Half of a backlash-free coupling, this part sits on a ball screw's end and is driven by a servo motor. The screw's end face is zero, with the motor on the positive side.
- Shaft: plain stub, 11.98 mm across, from -15 to 0. No key or flat.
- Urethane spider: 39.4 mm across and 12 long, from 0.5 to 12.5, on 0.5 mm pips. It has six legs 6.2 wide and a 21 mm core. This half drives against three of the six spaces.
- The opposite half begins at 13.
- Torque: 3.8 N m peak, reversing, without slip or play.
- Speed: 3000 rpm inside a 43 mm bore.
- It must come off without a puller, worked from the side.
- 1,500 a year.

A plain shaft and no play call for a clamp, so the hub is slit and squeezed by one M5 screw. 6061-T6 keeps the inertia low. It is turned to 40 mm, then the jaws and the slit are milled.

The body is 15 mm long, using the whole stub. The slit is 1.5 wide and runs from the bore out one side, between two jaws, so no jaw is cut. The screw crosses it 12 mm off the axis, with its head sunk inside the outline to turn freely in the housing. At 6 N m it pulls about 6 kN. I estimate 11 N m of grip, against 3.8 needed, still to be tested.

Three jaws stand 11 mm high and stop 2 short of the other half. The gaps are 6.0 for 6.2 mm legs, and that squeeze removes the backlash. The jaws' tips have 1 mm lead-ins, and their inside is cut to 22 to clear the spider's core.

CAD program (CadQuery, mm):

```python
"""Screw hub."""

import math
import cadquery as cq

LEAD_IN = 0.5
CLEAR_D = {2: 2.4, 3: 3.4, 5: 5.5, 8: 9}
SINK_D = {2: 4.2, 3: 6, 5: 9.5, 8: 13.5}
STUB_D = 12
HUB_D, HUB_L, JAW_BORE, JAW_L, JAWS, JAW_LEAD_IN = 40, 15, 22, 11, 3, 1
JAW_GAP = 6
SLIT_W, CLAMP_OUT, CLAMP_SEAT = 1.5, 12, 6.5


def jaw_space():
    """The space between two jaws, opening towards +x."""
    half = math.pi / JAWS / 2
    tip = -JAW_GAP / 2 / math.sin(half)
    return (
        cq.Workplane("XY")
        .polyline([
            (tip, 0),
            (tip + HUB_D, -HUB_D * math.tan(half)),
            (tip + HUB_D, HUB_D * math.tan(half)),
        ])
        .close()
        .extrude(JAW_L + 1)
    )


bore = STUB_D

hub = (
    cq.Workplane("XZ")
    .polyline([
        (bore / 2, 0),
        (bore / 2, -HUB_L + LEAD_IN),
        (bore / 2 + LEAD_IN, -HUB_L),
        (HUB_D / 2 - LEAD_IN, -HUB_L),
        (HUB_D / 2, -HUB_L + LEAD_IN),
        (HUB_D / 2, JAW_L),
        (JAW_BORE / 2, JAW_L),
        (JAW_BORE / 2, 0),
    ])
    .close()
    .revolve(360, (0, 0, 0), (0, 1, 0))
)

# Three jaws, the first on +x; each lies between two legs of the spider.
for k in range(JAWS):
    hub = hub.cut(jaw_space().rotate((0, 0, 0), (0, 0, 1), 360 / JAWS * (k + 0.5)))
hub = hub.faces(">Z").edges("%LINE").chamfer(JAW_LEAD_IN)

slit = (
    cq.Workplane("XY")
    .box(HUB_D, SLIT_W, HUB_L)
    .translate((-HUB_D / 2, 0, -HUB_L / 2))
)
hub = hub.cut(slit)

clamp = [(-CLAMP_OUT, -HUB_L / 2)]
hub = (
    hub.copyWorkplane(cq.Workplane("XZ", origin=(0, -HUB_D / 2, 0)))
    .pushPoints(clamp)
    .cboreHole(CLEAR_D[5], SINK_D[5], HUB_D / 2 - CLAMP_SEAT, HUB_D / 2)
    .pushPoints(clamp)
    .hole(5, HUB_D)
)

result = hub
```
